We need 20,000 covers a year for a small robot car, on which children build with bricks (pitch 8, studs 4.88 x 1.7). In mm, from under the car's middle, x forward, z up: 8 x 6 studs at z = 22.4, and end steps at z = 12.8 with four studs in front and six behind, centred on x = ±44.

It closes on a base at z = 3.2, 79.8 x 63.8 plus the steps. The base has studs at (44, ±12) and (-44, ±4, ±12 and ±20); 2 x 8 screws for plastics, with their tips at z = 9.9, come up at (44, ±12), (-44, ±20) and (17, ±28.3), the last two through pads that end at z = 4.4.

It goes down over axles at z = 9.6: 8.8 across at x = -31.5, 6 across at x = 26.5. The base's tongues, 11.4 and 9 wide on top, fill the side walls below them, from y = ±29.75 to ±31.65. The axles' inner ends need holding down too: at z = 12.3, y = ±7 behind, on the thin cheeks of the axle carriers, which reach 6.3 to each side of x = -31.5, and at y = ±22.5 in front. Inside stand a cell box, 46 x 52.4 with its roof at z = 15.9 and on it guides up to z = 20.4, in which the deck must keep the leads, and two motors, at x = -31.5 and from y = ±3.4 to ±27.4, with tops at z = 15.6, which must be kept down by sponge pads 3 thick as squeezed.

Someone may lean on the deck with 150 N, or pull a plate off it with 100 N.

Studs that must grip for years call for ABS, injection moulded with 1.5 mm walls. The walls have about 1 degree of draft, but none inside up to z = 5.0, where they grip the base's studs.

A bare deck would bend under 150 N. Two ribs at y = ±16 therefore prop it on the cell box. They end 0.1 mm above the box, so that the seam closes first. Other ribs reach down to the motor pads, the axle carriers and the inner ends of the front axles.

Slots in the side walls pass over the axles and end in half bores that complete the bearings. The wall is about 2 mm thick there, but only 1.6 mm over the tops of the rear axles, where it leans in.

All studs but the four over the corner screws are cored from inside with 2.4 mm pins against sink. The middle rib over each motor pad ends at x = -29.5, not at -28 like the ribs beside it: there it would run into the core at (-28, ±12) and stop 0.2 mm below its top, an undercut that the mould can't release. The corner screw bosses join their corners fully, which leaves no thin steel in the mould; the price is thick plastic that may sink. The pull of 100 N gives 17 N on average on each of six screws.

CAD program (build123d, mm):

```python
"""Upper housing."""

import math
from build123d import *

PITCH = 8
PLATE = 3.2
BRICK_PLAY = 0.1  # a side
STUD_D = 4.88
STUD_H = 1.7
STUD_EDGE_R = 0.2
STUD_CORE_D = 2.4
TUBE_H = 1.8
LEAD_IN = 0.3
WALL = 1.5
INSIDE_R = WALL / 2  # where walls meet inside
DRAFT = 1
RIB = 1.2
RIB_DRAFT = 0.5
DECK_STUDS = (8, 6)
HALF_L = 5 * PITCH - BRICK_PLAY
HALF_W = 4 * PITCH - BRICK_PLAY
HITCH_X = 5.5 * PITCH
HITCH_END = 6 * PITCH - BRICK_PLAY
HITCHES = ((1, 4), (-1, 6))  # end of the car, studs
SEAM_Z = PLATE
HITCH_Z = 4 * PLATE
CREASE_Z = 6 * PLATE
DECK_Z = 7 * PLATE
STUD_TOP_Z = SEAM_Z + STUD_H  # studs of the lower housing locate the upper by its walls
CLUTCH_Z = SEAM_Z + TUBE_H  # up to here those walls have no draft
SKIN_ROWS = ((SEAM_Z, 0), (HITCH_Z, 0.2), (CREASE_Z, 2.4), (DECK_Z, PITCH))  # height, set-back from the outline
ROOM_ROWS = ((SEAM_Z, WALL), (CLUTCH_Z, WALL), (12.5, 1.7), (18.2, 3.6), (DECK_Z - WALL, 8.4))
SEAM_BEVEL = 0.25
NAIL_SLOT_W = 24
NAIL_SLOT_X = 32.2
NAIL_SLOT_Z = 20.4
DECK_RIB_Y = 2 * PITCH  # ribs that prop the deck on the bay's roof
RIB_GAP = 0.1  # under ribs that hold or prop, so that the seam closes first
AXLE_Z = 3 * PLATE
REAR_X = -31.5
FRONT_X = 26.5
TONGUE_Y = HALF_W - SEAM_BEVEL  # tongues of the lower housing close the slots by which the upper goes over the axles
TONGUE_T = 1.9
TONGUE_LEAN = 5
TONGUE_PLAY = 0.15
BEARINGS = ((REAR_X, 11.4, 8.9), (FRONT_X, 9, 6.3))  # place, width of the tongue, bore
INNER_BEARING_Y = 21.6  # the stub axle's second bearing
INNER_CAP_W = 4.4
MOTOR_W = 12
GEARBOX_L = 9
CAN_L = 15
MOTOR_Y = 27.4  # the gearbox's face
MOTOR_END_Y = MOTOR_Y - GEARBOX_L - CAN_L
CRADLE_PLAY = 0.1
CARRIER_TAIL_Y = 7
CHEEK_HALF_W = 6.3  # outside, at the tail
CHEEK_Z = 12.3
CHEEK_FIN_L = 5
PAD = (7, 10, 4)
PAD_SQUEEZE = 1
PAD_Z = AXLE_Z + MOTOR_W / 2 - PAD_SQUEEZE + PAD[2]  # its top
PAD_RIB_SHORT = 1.5  # the middle rib over a pad ends this much sooner, clear of a stud's core
HOUSING_PILOT_D = 1.7  # at the mouth; 1.6 at the screw's tip
CORNER_BOSS_D = 5.4
SIDE_SCREW_AT = (17, 28.3)  # close to the stub axles' inner bearings
SIDE_LUG = (4.4, 26.45, 17)  # width, inner face, top of the pilot hole
LEDGE_Z = 4.4
BAY_HALF_L = 21.8
ROOF_Z = 15.9
SIDES = (-1, 1)  # right, left
RISING = (Align.CENTER, Align.CENTER, Align.MIN)


def slope(degrees):
    return math.tan(math.radians(degrees))


def row(count, pitch=PITCH):
    return [pitch * (k - (count - 1) / 2) for k in range(count)]


def hitch_half(studs):
    return studs * PITCH / 2 - BRICK_PLAY


DECK_PLACES = [(x, y) for x in row(DECK_STUDS[0]) for y in row(DECK_STUDS[1])]
HITCH_PLACES = [(end * HITCH_X, y) for end, studs in HITCHES for y in row(studs)]
CORNER_PLACES = [(end * HITCH_X, side * row(studs)[-1]) for end, studs in HITCHES for side in SIDES]
SIDE_SCREW_PLACES = [(SIDE_SCREW_AT[0], side * SIDE_SCREW_AT[1]) for side in SIDES]
THRUST_Y = TONGUE_Y - TONGUE_T
PAD_Y = MOTOR_END_Y + CAN_L - PAD[1] / 2


def patch(z, x0, x1, y0, y1):
    """A level rectangle between its edges."""
    with BuildSketch(Plane.XY.offset(z)) as sketch:
        with Locations(((x0 + x1) / 2, (y0 + y1) / 2)):
            Rectangle(abs(x1 - x0), abs(y1 - y0))
    return sketch.sketch


def discs(z, d, places=((0, 0),)):
    """Level circles."""
    with BuildSketch(Plane.XY.offset(z)) as sketch:
        with Locations(*places):
            Circle(d / 2)
    return sketch.sketch


def across(y):
    """An upright plane across the axles; it faces right."""
    return Plane.XZ.offset(-y)


def tongue(x, half, top, y):
    """A tongue with leaning flanks, from the seam up."""
    foot = half + (top - SEAM_Z) * slope(TONGUE_LEAN)
    with BuildSketch(across(y)) as sketch:
        Polygon((x - foot, SEAM_Z), (x + foot, SEAM_Z), (x + half, top), (x - half, top), align=None)
    return sketch.sketch


def axle_bore(x, d, y):
    with BuildSketch(across(y)) as sketch:
        with Locations((x, AXLE_Z)):
            Circle(d / 2)
    return sketch.sketch


def stud():
    with BuildPart() as knob:
        Cylinder(STUD_D / 2, STUD_H, align=RISING)
        fillet(knob.edges().sort_by(Axis.Z)[-1], STUD_EDGE_R)
    return knob.part


def shell_form(rows, corner_r=0):
    """The body's faceted block, through rows of height and set-back; corner_r rounds its corners and creases."""
    with BuildPart() as form:
        loft([patch(z, back - HALF_L, HALF_L - back, back - HALF_W, HALF_W - back) for z, back in rows], ruled=True)
        if corner_r:
            upright_walls = form.edges().filter_by(Plane.XY).filter_by_position(Axis.Z, 0, HITCH_Z)
            fillet(form.edges() - upright_walls, corner_r)
    return form.part


def housing_skin():
    """The outside of the upper housing."""
    knob = stud()
    with BuildPart() as skin:
        add(shell_form(SKIN_ROWS))
        for end, studs in HITCHES:
            extrude(patch(SEAM_Z, 0, end * HITCH_END, -hitch_half(studs), hitch_half(studs)), HITCH_Z - SEAM_Z, taper=DRAFT)
        extrude(patch(NAIL_SLOT_Z, NAIL_SLOT_X, HALF_L, -NAIL_SLOT_W / 2, NAIL_SLOT_W / 2), PLATE, mode=Mode.SUBTRACT)
        with Locations(*[(x, y, DECK_Z) for x, y in DECK_PLACES], *[(x, y, HITCH_Z) for x, y in HITCH_PLACES]):
            add(knob)
    return skin.part


def hanging_rib(x0, x1, y0, y1, tip):
    """A drafted rib that hangs from the deck."""
    with BuildPart() as wall:
        extrude(patch(tip, x0, x1, y0, y1), DECK_Z - tip, taper=-RIB_DRAFT)
    return wall.part


def holding_ribs():
    """What the upper housing brings down on bearings, carriers, pads and bay."""
    bore = BEARINGS[1][2]
    flank = CHEEK_HALF_W + CRADLE_PLAY
    with BuildPart() as ribs:
        for side in SIDES:
            add(hanging_rib(FRONT_X - INNER_CAP_W / 2, FRONT_X + INNER_CAP_W / 2, side * INNER_BEARING_Y, side * (INNER_BEARING_Y + WALL), AXLE_Z + bore / 4))
        extrude(axle_bore(FRONT_X, bore, 0), HALF_W, both=True, mode=Mode.SUBTRACT)
        for side in SIDES:
            for x, wide, _ in BEARINGS:  # thrust faces
                extrude(patch(AXLE_Z, x - wide / 2, x + wide / 2, side * THRUST_Y, side * HALF_W), wide / 2 + 1, taper=-RIB_DRAFT)
            for end, outer in ((-1, flank + RIB / 2), (1, flank)):  # on the cheeks' tails; the rear fin runs into the wall
                add(hanging_rib(REAR_X + end * (flank - RIB), REAR_X + end * outer, side * CARRIER_TAIL_Y, side * (CARRIER_TAIL_Y + CHEEK_FIN_L), CHEEK_Z + RIB_GAP))
            for y, short in zip(row(3, PAD[1] / 2 - RIB), (0, PAD_RIB_SHORT, 0)):
                add(hanging_rib(REAR_X - PAD[0], REAR_X + PAD[0] / 2 - short, side * PAD_Y + y - RIB / 2, side * PAD_Y + y + RIB / 2, PAD_Z))
            add(hanging_rib(-BAY_HALF_L, BAY_HALF_L, side * DECK_RIB_Y - RIB / 2, side * DECK_RIB_Y + RIB / 2, ROOF_Z + RIB_GAP))
    return ribs.part


def hitch_room(end, studs):
    """The hollow of a hitch, rounded under its ceiling."""
    edges = (0, end * (HITCH_END - WALL), WALL - hitch_half(studs), hitch_half(studs) - WALL)
    with BuildPart() as room:
        extrude(patch(SEAM_Z, *edges), CLUTCH_Z - SEAM_Z)
        extrude(patch(CLUTCH_Z, *edges), HITCH_Z - WALL - CLUTCH_Z, taper=DRAFT)
        fillet(room.edges().group_by(Axis.Z)[-1], INSIDE_R)
    return room.part


def nail_slot_wall():
    """The wall behind and under the nail slot, rounded into the deck."""
    back, floor, ceiling = NAIL_SLOT_X - WALL, NAIL_SLOT_Z - WALL, DECK_Z - WALL
    with BuildPart() as wall:
        with BuildSketch(across(0)) as section:
            Polygon((back, floor), (HALF_L, floor), (HALF_L, DECK_Z), (back - WALL, DECK_Z), (back - WALL, ceiling), (back, ceiling), align=None)
            fillet(section.vertices().sort_by_distance((back, ceiling, 0))[0], INSIDE_R)
            fillet(section.vertices().sort_by_distance((back, floor, 0))[0], INSIDE_R)
        extrude(amount=NAIL_SLOT_W / 2 + WALL, both=True)
    return wall.part


def housing_room():
    """The hollow of the upper housing."""
    ceiling = HITCH_Z - WALL
    lug_w, lug_y, pilot_z = SIDE_LUG
    with BuildPart() as room:
        add(shell_form(ROOM_ROWS, INSIDE_R))
        for end, studs in HITCHES:
            add(hitch_room(end, studs))
        add(nail_slot_wall(), mode=Mode.SUBTRACT)
        extrude(discs(DECK_Z - WALL, STUD_CORE_D, DECK_PLACES), STUD_H)
        extrude(discs(ceiling, STUD_CORE_D, [place for place in HITCH_PLACES if place not in CORNER_PLACES]), STUD_H)
        add(holding_ribs(), mode=Mode.SUBTRACT)
        extrude(discs(STUD_TOP_Z, CORNER_BOSS_D, CORNER_PLACES), ceiling - STUD_TOP_Z, taper=-DRAFT, mode=Mode.SUBTRACT)
        for x, y in CORNER_PLACES:  # each boss joins its corner fully
            extrude(patch(STUD_TOP_Z, x, x + math.copysign(PITCH / 2, x), y, y + math.copysign(PITCH / 2, y)), ceiling - STUD_TOP_Z, mode=Mode.SUBTRACT)
        for side in SIDES:
            add(hanging_rib(SIDE_SCREW_AT[0] - lug_w / 2, SIDE_SCREW_AT[0] + lug_w / 2, side * lug_y, side * HALF_W, LEDGE_Z), mode=Mode.SUBTRACT)
        for places, mouth, top in ((CORNER_PLACES, STUD_TOP_Z, HITCH_Z), (SIDE_SCREW_PLACES, LEDGE_Z, pilot_z)):
            extrude(discs(mouth, HOUSING_PILOT_D, places), top - mouth, taper=RIB_DRAFT)
            with Locations(*[(x, y, mouth) for x, y in places]):
                Cone(HOUSING_PILOT_D / 2 + LEAD_IN, HOUSING_PILOT_D / 2 - LEAD_IN, 2 * LEAD_IN, align=RISING)
    return room.part


def axle_slots(reach=HALF_W + 1):
    """The slots by which the upper housing goes over the axles and their tongues."""
    start = THRUST_Y - WALL
    with BuildPart() as slots:
        for x, wide, bore in BEARINGS:
            for side in SIDES:
                extrude(tongue(x, wide / 2 + TONGUE_PLAY, AXLE_Z, side * start), reach - start, (0, side, 0))
                extrude(axle_bore(x, bore, side * start), reach - start, (0, side, 0))
    return slots.part


with BuildPart() as housing:
    add(housing_skin())
    add(housing_room(), mode=Mode.SUBTRACT)
    add(axle_slots(), mode=Mode.SUBTRACT)

result = housing.part
```
